- Fixes a bought castor under the skid tube of a 147 kg drone. The castor can be taken out before flight, and the drone then lands on this piece.
- Skid: level tube, 44.45 mm outside, its axis 48 mm above the castor's top face. It has two level 5.5 mm cross holes, 9 mm either side of the castor's axis.
- Castor stem: 12 mm in diameter, 24 mm long, with a groove 9 mm in diameter and 5.4 mm wide, centred 18 mm above the castor's top face.
- Load: 37 kg standing, up to 4 kN upward in a landing.
- The castor must not drop out when the drone is lifted.
- Wet floors. 600 a year.

The load comes from below, so the tube should sit in an open cradle and bear on it directly; the cross bolts then only keep the two together and stop the saddle from turning round the tube. The cheeks are 3.9 mm thick and rise 8 mm past the tube's axis, enough to take two M5 bolts through the skid's holes.

Below the cradle the block narrows to a foot 34 by 30 mm. It has a reamed 12 mm hole for the stem with 9 mm of metal at its thinnest. In a landing without castor, 4 kN on that foot is about 4.5 MPa. Two M5 screws from one end press on the stem. The upper one enters the groove by 1.5 mm, so the castor can't fall if the screws merely lose their grip. But two turns back would free it, so both screws need thread lock, renewed each time the castor is refitted. The outline is milled from 6061 flat bar, 30 mm along the skid, with 10 mm radii where it narrows.

CAD program (build123d, mm):

```python
"""Castor saddle. The origin lies on the skid's axis, straight above the castor's stem; y runs along the skid, z up.
SKID_Z and CASTOR_TOP are heights above the floor."""

from collections import namedtuple
from math import radians, tan
from build123d import *

SIDES = (-1, 1)
GEAR_D = 44.45
SKID_Z = 127
GEAR_BOLT_Y = 9
GEAR_BORE = GEAR_D + 0.15
CASTOR_TOP = 79
CASTOR_HALF = 15
CASTOR_FOOT = 17
CHEEK = 8
LOCK_Z = (-41, -30)
STEM_D = 12
Drilled = namedtuple("Drilled", "at along d depth tap thread sink ream pitch", defaults=(0, 0, 0, 0, 0))
PITCH = {3: 0.5, 4: 0.7, 5: 0.8, 6: 1, 8: 1.25}
CORE = {3: 2.5, 4: 3.3, 5: 4.2, 6: 5, 8: 6.8}
CLEAR = {3: 3.4, 4: 4.5, 5: 5.5, 6: 6.6, 8: 9}
UP = (0, 0, 1)


def tapped(at, along, size, thread):
    """A tapped hole, drilled three pitches deeper than its thread."""
    return Drilled(at, along, CORE[size], thread + 3 * PITCH[size], size, thread)


def hole_shape(h):
    """What a hole takes away. Its depth is that of the full diameter."""
    r, mouth = (h.ream or h.d) / 2, (h.tap or h.ream or h.d) / 2
    start = [(h.sink / 2, -1), (h.sink / 2, 0), (mouth, h.sink / 2 - mouth)] if h.sink else [(mouth, -1)]
    thread = [(mouth, h.thread), (r, h.thread)] if h.tap else []
    side = [(0, -1), *start, *thread, (r, h.depth), (0, h.depth + r * tan(radians(31)))]
    return Solid.revolve(Face(Wire.make_polygon([(x, 0, z) for x, z in side])), 360, Axis.Z).moved(Plane(h.at, z_dir=h.along).location)


def drill(holes):
    """Cuts a table of holes into the piece that is being built."""
    add([hole_shape(h) for h in holes], mode=Mode.SUBTRACT)


CASTOR_LOW, CHEEK_X = CASTOR_TOP - SKID_Z, GEAR_D / 2 + 4
CASTOR_HOLES = [*[Drilled((-CHEEK_X, j * GEAR_BOLT_Y, 0), (1, 0, 0), CLEAR[5], 2 * CHEEK_X + 1) for j in SIDES],
                Drilled((0, 0, CASTOR_LOW), UP, STEM_D - 0.2, 30, sink=STEM_D + 1, ream=STEM_D),
                *[tapped((0, -CASTOR_HALF, z), (0, 1, 0), 5, 14) for z in LOCK_Z]]


def cradle(radius):
    """The open seat of a tube."""
    with BuildSketch() as seat:
        Circle(radius)
        Rectangle(2 * radius, 2 * radius, align=(Align.CENTER, Align.MIN))
    return seat.sketch


with BuildPart() as saddle:
    with BuildSketch(Plane.XZ) as shape:
        half = [(CHEEK_X, CHEEK), (CHEEK_X, -16), (CASTOR_FOOT, -34), (CASTOR_FOOT, CASTOR_LOW)]
        Polygon(*half[::-1], *[(-x, z) for x, z in half], align=None)
        fillet([v for v in shape.vertices() if CASTOR_LOW + 1 < v.Y < 0], 10)
        add(cradle(GEAR_BORE / 2), mode=Mode.SUBTRACT)
    extrude(amount=CASTOR_HALF, both=True)
    drill(CASTOR_HOLES)

result = saddle.part
```
